This panel carries the electrics of a medical trainer inside its column. It fixes to the rear face of a steel mast 80 mm wide, with M5 threads on the centre line at 520, 940 and 1,185 mm above the floor. Seen from the rear, there is room for 150 mm to the left of that line and for 130 to the right, where a rod lock's plug passes, and cable ties on the mast at 330 and 1,330 mm must stay free. It holds a power supply (127 x 295 mm, screws 143 x 200 apart), a controller board (200 x 140, six M3 posts), two contactors, a fuse, a USB isolator, a brake resistor 165 mm long and a mains terminal block, about 3 kg in all. All of it is fitted and serviced from the rear. The panel needs its own earth point. Twenty are made a year.

Nobody can reach behind the panel once it is on the mast, so every unit must screw in from the panel's own front. In 5 mm steel the M3, M4 and M5 holes are tapped directly, with at least six turns of thread, and no nuts are needed. Zinc plating, in place of paint, leaves bare metal for the earth screw near the bottom.

The panel is a flat laser-cut plate, 240 x 700 mm. The laser cuts the three mast holes but only marks the threaded ones, which are drilled and tapped: the 2.5 mm hole for M3 is too narrow to cut cleanly in 5 mm steel. The controller board is at the top, and the switching units stand in a row below it. The power supply fills the middle with the long resistor beside it, which sets the width. The mains terminals lie at the bottom, away from the board.

The three mast screws lie on the centre line in the gaps between units, so the panel can go on bare or with its units in place. The fuse's screws and the board's two middle posts lie in front of the mast, so their threads may reach no more than 5 mm into the panel.

The part in build123d (millimetres):

```python
"""Electrics panel. The origin is the middle of its back, 850 above the floor; y points up and z to the rear."""

import math
from build123d import *

CLEAR = {3: 3.4, 4: 4.5, 5: 5.5, 6: 6.6, 8: 9, 10: 11, 12: 13.5}  # ISO 273
PANEL = (240, 700, 5)
PANEL_Z = 850
MAIN_Z = 1090
SUPPLY = (127, 295, 41)
SUPPLY_Z = 762
MAIN_HOLES = tuple((x, y) for x in (-94, 0, 94) for y in (-64, 64))
CONTACTOR, CONTACTORS_AT, RESISTOR, RESISTOR_AT, FUSE, FUSE_AT = (33, 45, 47), ((-98, 116), (-58, 116)), (30, 165, 60), (-102, -70), (22, 50, 24), (30, 116)
ISOLATOR, ISOLATOR_AT = (36, 56, 22), (96, 116)
PANEL_UNITS = (*[("Contactor", CONTACTOR, at) for at in CONTACTORS_AT], ("Brake resistor", RESISTOR, RESISTOR_AT), ("Main fuse", FUSE, FUSE_AT), ("USB isolator", ISOLATOR, ISOLATOR_AT))
UP = (Align.CENTER, Align.CENTER, Align.MIN)
CUT = Mode.SUBTRACT
ORIGIN = [(0, 0)]


def grid(xs, ys):
    return [(x, y) for x in xs for y in ys]


def both(v):
    return -v, v


def disc(d, z0, z1, spots=ORIGIN, mode=Mode.ADD):
    with Locations(*[(*p, z0) for p in spots]):
        Cylinder(d / 2, z1 - z0, align=UP, mode=mode)


def path(points, radii, closed=False):
    """Straights through the points, with an arc of its radius at each corner."""
    points, stops, edges = [Vector(p) for p in points], [], []
    for k, (p, r) in enumerate(zip(points, radii)):
        if not r:
            stops.append((p, None, p))
            continue
        a, b = (points[k - 1] - p).normalized(), (points[(k + 1) % len(points)] - p).normalized()
        half = math.radians(a.get_angle(b)) / 2
        stops.append((p + a * (r / math.tan(half)), p + (a + b).normalized() * (r / math.sin(half) - r), p + b * (r / math.tan(half))))
    for k, (start, middle, end) in enumerate(stops):
        if middle is not None:
            edges.append(Edge.make_three_point_arc(start, middle, end))
        following = stops[(k + 1) % len(stops)][0]
        if (closed or k + 1 < len(stops)) and (following - end).length > 1e-6:
            edges.append(Edge.make_line(end, following))
    return Wire(edges)


def rounded(*corners):
    """A face from corners (x, y) or (x, y, radius)."""
    turn = sum(a[0] * b[1] - a[1] * b[0] for a, b in zip(corners, corners[1:] + corners[:1]))
    corners = corners if turn > 0 else corners[::-1]
    return Face(path([c[:2] for c in corners], [c[2] if len(c) > 2 else 0 for c in corners], closed=True))


def slab(face, z0, z1, plane=Plane.XY, mode=Mode.ADD):
    extrude(plane.offset(z0) * face, amount=z1 - z0, dir=plane.z_dir, mode=mode)


def oblong(w, h, r, at=(0, 0)):
    return rounded(*[(at[0] + x * w / 2, at[1] + y * h / 2, r) for x, y in ((-1, -1), (1, -1), (1, 1), (-1, 1))])


PANEL_BOLTS = grid([0], (-330, 90, 335))
SUPPLY_SCREWS = grid(both(SUPPLY[0] / 2 + 8), both(100))
TERMINAL_AT = (-75, -298)
TERMINAL_SCREWS = grid([0], both(38))
EARTH_AT = (46, -285)


def unit_screws(size):
    return grid([0], both(size[1] / 2 + 7))


w, h, t = PANEL
with BuildPart() as panel:
    slab(oblong(w, h, 6), 0, t)
    disc(CLEAR[5], 0, t, PANEL_BOLTS, CUT)
    disc(3, 0, t, [(x, y + MAIN_Z - PANEL_Z) for x, y in MAIN_HOLES], CUT)
    disc(4, 0, t, [(x, y + SUPPLY_Z - PANEL_Z) for x, y in SUPPLY_SCREWS] + [(TERMINAL_AT[0], TERMINAL_AT[1] + y) for _, y in TERMINAL_SCREWS], CUT)
    for _, size, at in PANEL_UNITS:
        with Locations(at):
            disc(4, 0, t, unit_screws(size), CUT)
    disc(5, 0, t, [EARTH_AT], CUT)

result = panel.part
```
